A rescue float's drive pod hangs from a T-shaped rail. This part, bonded into the hull, receives the rail. Datum: the rail's front face and top when home.

- Rail: 230 mm long, 9.8 high; head 26 wide and 4 high on a neck 20 wide. The head's front corners are cut by 2 mm a side over 4 mm of length, and its front top edge by 2 mm.
- The pod's flat lies 9.8 below the datum and must not be touched.
- The rail slides 200 mm aft, then leaves downward at 20 degrees. It must find its way back by feel.
- A lock bush, 15.8 in diameter, enters from above, 222 aft of the datum.
- Hull pocket: roof 4.1 above the datum, 39.5 wide there, sides opening downward at 3 degrees, front wall 7.8 ahead of the datum, 252.5 long at the roof, inner edges rounded to a radius of 3.8. Aft of it a channel, 29 wide at its top, lets the rail through.
- Forward push: 600 N.
- Sea water and sand; 150 a year.

The push goes forward, so the slot is closed ahead by a 7 mm wall. The rail's chamfered nose meets it on about 138 mm², and 600 / 138 = 4.3 MPa, which PA12 bears easily.

Powder printing suits 150 a year and makes the undercut slot in one piece. The slot clears the rail by 0.4 mm all round, for sand and print scatter. Its lips are 4.3 mm thick and reach 2.6 mm under each side of the head. Their feet stay 1.1 mm off the pod.

The lips end 208.5 mm from the front, just beyond the 200 mm of travel. Their ends are ramped at 20 degrees, and behind them a full-width window lets the head drop out. The window flares by 3 mm a side, and the mouth widens and its roof rises, so the rail finds the slot by feel.

The outside is 38 mm wide at the top with 3 degrees of draft, which leaves an even glue gap in the pocket. A 16 mm hole in the roof locates the bush.

The part in CadQuery (millimetres):

```python
"""Keel box. T-slot, closed ahead, where the thrust bears; its window and mouth are flared.
y runs aft and z up; the datum, the rail's front face and top when home, is at y = 186, z = 94"""

import math
import cadquery as cq

DISH_Y = 408
POD_R = 42.5
POD_Y = 125
RAIL_AT, RAIL_L, RAIL_TOP = 61, 230, 51.5  # RAIL_TOP: from the pod's axis
RAIL_HEAD_W, RAIL_HEAD_H, RAIL_NECK, RAIL_LEAD = 26, 4, 20, 2
POD_SLIDE = 200
RAIL_PLAY = 0.4
WINDOW_FLARE = 3
ROOF_LEAD = 8
RAMP = 20
LIP_LEAD = 8
BOX_W, BOX_TOP, BOX_FOOT, BOX_END, BOX_R, BOX_DRAFT = 38, 98, 85.3, 7, 3, 3  # keel box
BUSH_D = 16
tan = lambda degrees: math.tan(math.radians(degrees))
BOX_Y, BOX_L = POD_Y + RAIL_AT - BOX_END, RAIL_L + 3 * BOX_END
RAIL_Z = POD_R + RAIL_TOP
LOCK_Y = DISH_Y


def box_body(grow, floor, width=BOX_W, length=BOX_L, top=BOX_TOP, front=BOX_Y, draft=BOX_DRAFT):
    """The keel box's outside, drafted and rounded; grow, which enlarges it all round, is 0 here."""
    top += grow
    spread = 2 * (top - floor) * tan(draft) + 2 * grow * tan(45 - draft / 2)
    return (
        cq.Workplane("XY", origin=(0, front + length / 2, floor))
        .rect(width + spread, length + spread)
        .extrude(top - floor, taper=draft)
        .edges("not <Z")
        .fillet(BOX_R + grow)
    )


front, aft, wide = BOX_Y + BOX_END, BOX_Y + BOX_L + 1, RAIL_HEAD_W / 2 + RAIL_PLAY
roof, lips, neck = RAIL_Z + RAIL_PLAY, RAIL_Z - RAIL_HEAD_H - RAIL_PLAY, RAIL_NECK / 2 + RAIL_PLAY
throat, gate = aft - 2 * BOX_END, front + POD_SLIDE + LIP_LEAD + 0.5
whole = lambda half: [*half, *[(-x, y) for x, y in half[::-1]]]
mouth = (
    cq.Workplane("XY", origin=(0, 0, BOX_FOOT))
    .polyline(whole([(wide, throat), (wide + RAIL_LEAD, aft)]))
    .close()
    .extrude(BOX_TOP - BOX_FOOT)
    .intersect(
        cq.Workplane("YZ")
        .polyline([(throat, BOX_FOOT), (aft, BOX_FOOT),
                   (aft, roof + (aft - throat) * tan(ROOF_LEAD)), (throat, roof)])
        .close()
        .extrude(wide + RAIL_LEAD + 1, both=True)
    )
)
box = box_body(0, BOX_FOOT).cut(mouth)
for half, bottom, top in (
    ([(wide, front), (wide, throat)], lips, roof),
    ([(neck, front), (neck, gate - 2), (neck + 1, gate), (wide, gate), (wide, throat)], BOX_FOOT, lips),
):
    box = box.cut(
        cq.Workplane("XY", origin=(0, 0, bottom)).polyline(whole(half)).close().extrude(top - bottom)
    )
window = (
    cq.Workplane("XZ", origin=(0, aft, 0))
    .polyline(whole([(wide + WINDOW_FLARE, BOX_FOOT), (wide, lips)]))
    .close()
    .extrude(aft - gate)
)
ramp = (
    cq.Workplane("YZ")
    .polyline([(gate - LIP_LEAD, lips), (gate, lips - LIP_LEAD * tan(RAMP)), (gate, lips)])
    .close()
    .extrude(wide, both=True)
)
bush = cq.Workplane("XY", origin=(0, LOCK_Y, BOX_TOP)).circle(BUSH_D / 2).extrude(5, both=True)

result = box.cut(window).cut(ramp).cut(bush)
```
